When a drone's battery is strapped in, the front strap draws the pack backwards, and something must stop it at the right place. The pack is 76 mm wide and 48 mm high and stands on a 1.5 mm pad on a 2 mm metal tray. Measured from the pack's rear face, the tray offers two 3.4 mm holes 6 mm behind it, 18 mm to each side of the centre line, and ends 12 mm behind it, where it is 48 mm wide. The stop must hold 40 N, three times the pack's weight, and mustn't cut the soft pack. Fifty are needed a year, for outdoor use.

A smooth plastic face is kind to a soft pack, and a printed nylon part needs no tool for fifty pieces.

The stop is a wall 48 mm wide, 22 mm high and 3 mm thick, with rounded upright corners. Its top edge lies across the pack's rear face, 20.5 mm above the pack's underside, where a sharp edge can cut the soft pack. That edge is therefore rounded by 1 mm on the pack's side. Two ribs, 8 mm wide, back it and slope down to a height of 9 mm at the tray's rear edge, 12 mm behind the pack. They stand over the two holes, so the same ribs take the screws: tapping screws from below, in 2.3 mm pilots 9 mm deep, with no nuts or inserts.

The worst case is the whole 40 N at the top edge. The stop then tips about the ribs' heels, 6 mm behind the screws, and each screw holds 40 × 22 / (2 × 6) = 73 N. A 2.9 mm screw in solid nylon can take that.

CAD program (CadQuery, mm):

```python
"""Battery stop. The wall that the front strap draws the pack against.

The origin is on the tray's top, under the middle of the 165 mm long pack; +X is forward, so the pack's rear face is at x = -82.5.
"""

import cadquery as cq

TAPPING_PILOT = 2.3
BATTERY = (165, 76, 48)
BATTERY_STOP, STOP_HOLES = (12, 48, 22), [(-BATTERY[0] / 2 - 6, y) for y in (-18, 18)]

(depth, width, height), face = BATTERY_STOP, -BATTERY[0] / 2
part = (
    cq.Workplane("XY", origin=(face - 3, 0, 0))
    .box(3, width, height, centered=(False, True, False))
    .edges("|Z or (>Z and >X)")  # the top edge lies across the soft pack's rear face
    .fillet(1)
)
for _, y in STOP_HOLES:
    rib = (
        cq.Workplane("XZ", origin=(0, y, 0))
        .polyline([(face - 2, 0), (face - 2, height), (face - 3, height), (face - depth, 9), (face - depth, 0)])
        .close()
        .extrude(4, both=True)
    )
    part = part.union(rib)
holes = cq.Workplane("XY").pushPoints(STOP_HOLES).circle(TAPPING_PILOT / 2).extrude(9)

result = part.cut(holes)
```
